This plate is the deck of a 4.4 kg quadcopter: it clamps four arms from above and carries the boards, the roof posts and the camera. Places are x, y in mm from the aircraft's centre, nose towards -y.

- Arms: 20 mm wide, on the diagonals. Each has two M3 bolts 58 mm out, 11 mm apart across the arm, which screw from below into press nuts with 4.24 x 2 mm shanks, held in this plate.
- Boards: M3 screws on a 30.5 mm square; the largest board is 47 x 51 mm.
- Posts, M3: (±11, ±29.5), (0, -59), (±11, 79).
- Camera side plates: 2 mm thick at x = ±10.5, with square tabs 6 mm long at y = -74 and -62.
- Tied down with 2.5 mm cable ties: a 10 mm capacitor lying along y, middle at (0, 42.8), and a 3.2 mm antenna lying across at y = 74.8.
- Each arm brings 25 N of lift, 181.5 mm out.
- Live boards and leads lie above it.
- 5,000 a year.

Every neighbour meets a flat face or a straight hole, so I route the plate from flat sheet. The sheet is 2.5 mm carbon-epoxy. Phenolic laminate would insulate under the live boards, but a frame made of it must not fly: at about 7 GPa it bends some seven times as far as carbon-epoxy at about 50 GPa. Carbon-epoxy conducts, so 0.05 mm self-adhesive polyimide film covers the plate's top under the boards and leads, cut clear of the nuts, posts, camera plates and slots. The cut edges stay bare, and are sanded smooth where leads and ties cross them. Carbon also lies under the middle 30 mm of the antenna and may detune it, so the radio's range is still to be checked before the first flight.

The thickness is 2.5 mm, which buries the nuts' 2 mm shanks. Their holes are 4.2 mm, for a 0.04 mm press.

Four lobes follow the arms to 67 mm from the centre, 9 mm past the bolts. Between the lobes the waist is 49 mm, just wider than the largest board. A narrow nose and tail make the plate 165 mm long and reach the camera and the rear posts.

The camera slots have 0.1 mm of play. Their corners are relieved sideways, so that the square tabs bear on both ends. Pairs of 4.6 x 1.8 mm slots beside the capacitor and the antenna pass the ties.

The part in build123d (millimetres):

```python
"""Main plate."""

from math import cos, radians, sin, sqrt
from build123d import *

SIDES = (1, -1)
M3_CLEAR = 3.2
PRESS_NUT_HOLE = 4.2
MAIN_T = 2.5  # carbon-epoxy sheet; the polyimide film on its top isn't drawn
CAMERA_PLATE_T = 2
ARM_W = 20
ARM_ANGLES = (135, 225, 45, 315)  # motors 1 to 4: rear right, front right, rear left, front left
BOLT_AT, BOLT_SPREAD = 58, 11
LOBE_END, LOBE_R, WAIST_X, BAY_Y = 67, 7, 24.5, 40
NOSE_Y, TAIL_Y = -82, 83
STACK_PITCH = 30.5  # 30.5 mm flight stack
STANDOFF_X, STANDOFF_MID_Y, STANDOFF_REAR_Y, STANDOFF_FRONT_Y = 11, 29.5, 79, -59
MID_STANDOFFS = [(s * STANDOFF_X, y) for y in (STANDOFF_MID_Y, -STANDOFF_MID_Y) for s in SIDES]
PLAIN_STANDOFFS, REAR_STANDOFFS = MID_STANDOFFS + [(0, STANDOFF_FRONT_Y)], [(s * STANDOFF_X, STANDOFF_REAR_Y) for s in SIDES]
STANDOFFS = REAR_STANDOFFS + PLAIN_STANDOFFS
DECK_SLOTS = [(s * 8.5, 57, 14, 3.5) for s in SIDES]  # x, y, length, width
ARM_EDGE = ARM_W / sqrt(2)  # how far an arm's edge lies off the diagonal, along x or y
CAMERA_W = 19
CAMERA_PLATE_X = (CAMERA_W + CAMERA_PLATE_T) / 2
TABS_Y = (-74, -62)
TAB_L = 6
TAB_PLAY = 0.1
DOG_BONE_R = 0.8
CAP_D = 10
CAP_L = 20
CAP_Y = 32.8
CAP_TIE_Y = CAP_Y + CAP_L / 2
DIPOLE_Y = 74.8
DIPOLE_D = 3.2
DIPOLE_TIE_X, TIE_SLOT = 4.5, (4.6, 1.8)


def polar(angle, along, across=0):
    """A place on the arm that points at this angle."""
    a = radians(angle)
    return along * cos(a) - across * sin(a), along * sin(a) + across * cos(a)


ARM_BOLTS = [polar(a, BOLT_AT, s * BOLT_SPREAD / 2) for a in ARM_ANGLES for s in SIDES]
STACK_SCREWS = [(s * STACK_PITCH / 2, t * STACK_PITCH / 2) for s in SIDES for t in SIDES]
TABS = [(s * CAMERA_PLATE_X, y) for s in SIDES for y in TABS_Y]


def outline(corners):
    """A face from corners given as x, y and radius."""
    with BuildSketch(mode=Mode.PRIVATE) as sketch:
        with BuildLine():
            FilletPolyline([c[:2] for c in corners], radius=[c[2] for c in corners], close=True)
        make_face()
    face = sketch.face()
    return face if face.normal_at().Z > 0 else -face


def both_sides(half):
    return half + [(-x, y, r) for x, y, r in reversed(half)]


def slots(rows):
    """Slots along y, from x, y, length and width."""
    return [Pos(x, y) * SlotOverall(length, width, rotation=90, mode=Mode.PRIVATE) for x, y, length, width in rows]


def tab_slot():
    """Its corners are relieved sideways, so that a square tab bears on both ends."""
    width, length = CAMERA_PLATE_T + TAB_PLAY, TAB_L + TAB_PLAY
    with BuildSketch(mode=Mode.PRIVATE) as slot:
        Rectangle(width, length)
        with GridLocations(width, length - 2 * DOG_BONE_R, 2, 2):
            Circle(DOG_BONE_R)
    return slot.sketch


def lobes():
    """One side of the lobed centre, from front to rear."""
    rear = [(WAIST_X, WAIST_X - ARM_EDGE, 4), (*polar(45, LOBE_END, -ARM_W / 2), LOBE_R), (*polar(45, LOBE_END, ARM_W / 2), LOBE_R), (BAY_Y - ARM_EDGE, BAY_Y, 8)]
    return [(x, -y, r) for x, y, r in reversed(rear)] + rear


tab = tab_slot()
nose = [(4, NOSE_Y + 2.5, 6), (7.5, NOSE_Y, 2), (14, NOSE_Y, 3), (14.5, -BAY_Y, 6)]
tail = [(16, BAY_Y, 6), (14.5, TAIL_Y, 3.5)]
with BuildPart() as plate:
    with BuildSketch():
        add(outline(both_sides(nose + lobes() + tail)))
        add(slots(DECK_SLOTS), mode=Mode.SUBTRACT)
        with Locations(*TABS):
            add(tab, mode=Mode.SUBTRACT)
        with Locations(*[(s * (CAP_D + TIE_SLOT[1]) / 2, CAP_TIE_Y) for s in SIDES]):
            SlotOverall(*TIE_SLOT, rotation=90, mode=Mode.SUBTRACT)
        with Locations(*[(s * DIPOLE_TIE_X, DIPOLE_Y + t * (DIPOLE_D + TIE_SLOT[1]) / 2) for s in SIDES for t in SIDES]):
            SlotOverall(*TIE_SLOT, mode=Mode.SUBTRACT)
    extrude(amount=MAIN_T)
    with Locations(*STACK_SCREWS, *STANDOFFS):
        Hole(M3_CLEAR / 2)
    with Locations(*ARM_BOLTS):
        Hole(PRESS_NUT_HOLE / 2)

result = plate.part
```
